Between a rotary drive and a jaw coupling, a stage figure needs a short upright shaft. It is welded into a disc with a 20 mm bore, 9 mm deep. Taking the disc's top face as zero, the coupling hub sits from 38.1 to 58.7 mm. The hub has a 22.225 mm bore and a through keyway for a 3/16 in square key, 15.9 mm long with round ends.

For assembly the hub must slide down 15 mm over the key, while the key stays in place. A 12.8 mm thick spider then passes sideways above the part and below the next shaft, which starts at 74.5 mm. Stall torque is 9.5 N m either way. It is used indoors, 60 a year.

The hub fixes the diameter at 22.2 mm, and torque hardly loads it: 9,500 / 1,559 = 6.1 MPa of shear in the spigot, its thinnest part. S235 bar is enough. Spigot and hub seat are turned in one chucking so that they run true.

The 19.95 mm spigot is 9 mm long and fills the disc's bore. The shoulder above it sets the height before welding.

The seat ends at 58.2 mm, 0.5 mm inside the hub's upper face. That leaves 16.3 mm below the next shaft for the 12.8 mm spider.

The keyway is milled as a closed slot, 16.1 mm long and 2.64 mm deep, centred at 46.1 mm. Its ends hold the key while the hub slides down. At stall the key carries 9,500 / 11.1 = 856 N, about 32 MPa on the slot's side, which is 2.38 mm deep at the edge, over the key's straight 11.1 mm. The shaft is masked from paint from 23 mm up, as the hub slides down to 23.1 mm.

The part in build123d (millimetres):

```python
"""Drive stub."""

import math
from types import SimpleNamespace
from build123d import *

TUBE = 25.4  # square tube
PLATE = 6
LEAD_IN = 0.5
DECK_Z = TUBE + PLATE  # top of the lower plate
TURN = SimpleNamespace(
    length=170, width=92, height=55, cover=12, edge=2, slots=(23, 38), slot_w=5.5, slot_deep=4.6, channel=None,
    bore=28, bore_y=23, bore_z=26, end_gap=3, module=1, teeth=28, face=18, rack=72, seal_w=5, seal_h=3, seal_in=4, magnet=None,
    main=(60, 78, 10), main_z=42, foot=(15, 28, 7), foot_z=3.5, foot_register=22, hex=14, through=8,
    retainer=90, retainer_top=61, platter=88, platter_z=62, top=75, register=46, register_deep=5, circle=67, screw=8, efficiency=0.79,
    mount=110, mount_hole=10.5, counterbore=None, spare=(110, 57),
    port=9.73, port_pitch=0.907, port_deep=8, port_at=(36, 46.5), gallery=3, gallery_at=(28, 5), buffer=0,
    stop=20, stop_pitch=1.5, stop_out=37, stop_key=6, nut=26, nut_h=8, cover_screw=5, cover_screw_l=16, cover_screws=((39, 7), (18, 48)))
HEAD = SimpleNamespace(
    length=92, width=50, height=35, cover=9, edge=1, slots=(12, 25), slot_w=3.2, slot_deep=2.4, channel=4.2,
    bore=15, bore_y=12, bore_z=16, end_gap=1.5, module=0.8, teeth=18, face=9, rack=36.4, seal_w=2.6, seal_h=2, seal_in=1.8, magnet=(4, 2),
    main=(25, 37, 7), main_z=25, foot=(8, 16, 5), foot_z=1.5, foot_register=13, hex=8, through=4,
    retainer=46, retainer_top=36, platter=45, platter_z=36.5, top=44.5, register=20, register_deep=4, circle=32, screw=5, efficiency=0.7,
    mount=60, mount_hole=6.8, counterbore=(11, 6.5), spare=None,
    port=5, port_pitch=0.8, port_deep=6, port_at=(15, 29), gallery=2, gallery_at=(13, 4), buffer=4,
    stop=8, stop_pitch=1, stop_out=7, stop_key=4, nut=12, nut_h=5, cover_screw=3, cover_screw_l=12, cover_screws=((20.5, 4.5), (7.5, 30)))
GASKET = 0.5  # as the cover screws squeeze it
for t in (TURN, HEAD):
    t.pitch_r = t.module * t.teeth / 2
    t.travel = math.pi * t.pitch_r  # of each rack for half a turn
    t.half = t.length / 2 - t.cover  # half the barrel
    t.piston = 2 * (t.half - t.end_gap) - t.travel
    t.seal_x = t.piston / 2 - t.seal_in - t.seal_w / 2
    t.main_top = t.main_z + t.main[2]
    t.retainer_thread = t.main[1] + 4
    t.tapped = 2.5 * t.cover_screw  # depth of the cover screws' holes in the barrel
    t.stop_l = t.end_gap + t.cover + t.stop_out
    t.cover_thread = t.half + max(GASKET, t.buffer - t.end_gap + GASKET)  # where a stop's thread begins, from the middle
SPINDLE_D = 22.2
SPIGOT_D = 19.95
PLATTER_Z = DECK_Z + TURN.top
PILOT = 3
HUB_L = 20.6
COUPLING_Z = 150.5
STUB_L = COUPLING_Z + HUB_L - 0.5 - (PLATTER_Z + PLATE)  # above the drive disc
KEY_B = 4.76
KEY_L = 15.9
KEY_T1 = 2.64
KEY_AT = 8  # from the outer face of its hub
KEYWAY_L = KEY_L + 0.2
SPINDLE_TOP = 380  # its shoulder, under the spindle plate
SPINDLE_PLATE_T = 8
FOOT_Z = SPINDLE_TOP + SPINDLE_PLATE_T + PLATE  # top of the foot plate
POST_L = 1073
POST_TOP = FOOT_Z + POST_L
HEAD_Y = -38
SHELF_Z = POST_TOP + PLATE
UP = (Align.CENTER, Align.CENTER, Align.MIN)
CUT = Mode.SUBTRACT


def round_bar(d, z0, z1, mode=Mode.ADD):
    """A cylinder on the z axis of the piece that is being built."""
    with Locations((0, 0, z0)):
        Cylinder(d / 2, z1 - z0, align=UP, mode=mode)


def end_edges(part, *ends):
    """The round edges at the lowest (0) or highest (-1) end of a piece."""
    levels = part.edges().filter_by(GeomType.CIRCLE).group_by(Axis.Z)
    return [edge for end in ends for edge in levels[end]]


STUB_KEY_Z = COUPLING_Z + KEY_AT - (PLATTER_Z + PLATE)


def keyway(z):
    """Cuts a closed keyway about z on the +x side."""
    with BuildSketch(Plane.YZ.offset(SPINDLE_D / 2 - KEY_T1)) as slot:
        with Locations((0, z)):
            SlotOverall(KEYWAY_L, KEY_B, rotation=90)
    extrude(slot.sketch, amount=KEY_B, mode=CUT)


def both_sides(y, z):
    return [(y, z), (-y, z)]


def cover_screw_places(t):
    return [place for y, z in t.cover_screws for place in both_sides(y, z)]


def facing(origin, z_dir, x_dir=None):
    """The place of a piece whose z axis points along z_dir."""
    return Plane(origin=origin, z_dir=z_dir, x_dir=x_dir).location


X, Y, Z = Vector(1, 0, 0), Vector(0, 1, 0), Vector(0, 0, 1)
SIDES = (-1, 1)
TURN.place, TURN.rack_shift = Pos(0, 0, DECK_Z), -TURN.travel / 2  # against a stop
HEAD.place, HEAD.rack_shift = Pos(0, HEAD_Y, SHELF_Z) * Rot(0, 0, 180), 0  # in mid stroke
for t in (TURN, HEAD):
    t.racks = [t.place * Rot(0, 0, turn) * Pos(t.rack_shift, -t.bore_y, t.bore_z) for turn in (0, 180)]
    t.seals = [rack * facing((s * (t.seal_x - t.seal_w / 2), 0, 0), s * X) for rack in t.racks for s in SIDES]
    t.gaskets = [t.place * Pos(s * (t.half + GASKET / 2), 0, 0) for s in SIDES]
    t.screws = [t.place * facing((s * (t.length / 2 - t.cover_screw), y, z), s * X) for s in SIDES for y, z in cover_screw_places(t)]
    t.stops = [t.place * facing((t.end_gap - t.half, s * t.bore_y, t.bore_z), -X, Y) for s in SIDES]
    t.nuts = [stop * Pos(0, 0, t.end_gap + t.cover) for stop in t.stops]
    t.ports = [t.place * facing((-t.length / 2, s * t.port_at[0], t.port_at[1]), -X, -Z) for s in SIDES]

with BuildPart() as stub:
    round_bar(SPINDLE_D, 0, STUB_L)
    round_bar(SPIGOT_D, -PLATE - PILOT, 0)
    chamfer(end_edges(stub, 0, -1), LEAD_IN)
    keyway(STUB_KEY_Z)

result = stub.part
```
